At the tail of a spraying helicopter, an upright surface should keep the nose into the airflow and touch the ground before the tail rotor does. Measure from the tail shaft's axis, forward and up. The tail blades sweep a radius of 195 mm on the other side of the tail. The part bolts flat against a side plate with five M3 screws: at 46 and 72 mm forward, each 14 mm up and down, and at 59 mm on the axis. The shaft's bearing and a post 21 mm behind it should stay open to the hand. At least 0.025 m² of side area is wanted, at the lowest mass, since it hangs 1.3 m behind the mast. Build 120 a year for outdoor use.

A flat sheet does everything here, so it is laser-cut with its holes and needs no bending. I take 7075, 2 mm thick, because the long lower leg must spring back after a knock. It is anodised against spray.

The outline runs from 108 mm above the shaft to 292 mm below. The foot is thus 97 mm lower than the blade tips and meets the ground first. The leg narrows downward, where it needs less strength.

At the height of the shaft, the rear edge stands 38 mm forward, so bearing and post stay in reach. A window in the upper part saves mass. About 0.03 m² of side area is left, and the fin weighs some 0.17 kg.

Five 3.4 mm holes match the plate's screws, and rounded corners keep the edges from cracking or catching.

The part in FreeCAD (millimetres):

```python
"""Fin."""

import math

import FreeCAD as App
import Part
from FreeCAD import Vector

CLEAR = {3: 3.4, 4: 4.5, 5: 5.5, 6: 6.6, 8: 9}  # ISO 273 clearance holes
CASE_SCREWS = [(x, z) for x in (46, 72) for z in (14, -14)]
CASE_KEY = (59, 0)
FIN_T = 2
FIN_OUTLINE = [(-2, 108, 2), (54, 108, 6), (160, 6, 12), (140, -28, 40), (54, -292, 8), (-6, -292, 2), (4, -284, 6), (38, -24, 20), (38, 24, 20), (6, 100, 6)]  # from the tail shaft
FIN_WINDOW = [(24, 94, 3), (48, 94, 4), (116, 26, 3), (52, 26, 4)]


def outline(corners):
    """A face through corners (x, y, radius)."""
    points = [Vector(x, y, 0) for x, y, radius in corners]
    arcs = []
    for i, (x, y, radius) in enumerate(corners):
        corner = points[i]
        back = (points[i - 1] - corner).normalize()
        ahead = (points[(i + 1) % len(points)] - corner).normalize()
        inward = (back + ahead).normalize()
        half = back.getAngle(ahead) / 2
        trim = radius / math.tan(half)
        middle = corner + inward * (radius / math.sin(half) - radius)
        arcs.append((corner + back * trim, middle, corner + ahead * trim))
    edges = []
    for arc, following in zip(arcs, arcs[1:] + arcs[:1]):
        edges.append(Part.Arc(*arc).toShape())
        edges.append(Part.LineSegment(arc[2], following[0]).toShape())
    return Part.Face(Part.Wire(edges))


fin = outline(FIN_OUTLINE).extrude(Vector(0, 0, FIN_T))
fin = fin.cut(outline(FIN_WINDOW).extrude(Vector(0, 0, FIN_T)))
for x, y in CASE_SCREWS + [CASE_KEY]:
    fin = fin.cut(Part.makeCylinder(CLEAR[3] / 2, FIN_T, Vector(x, y, 0)))

result = fin
Part.show(result)
```
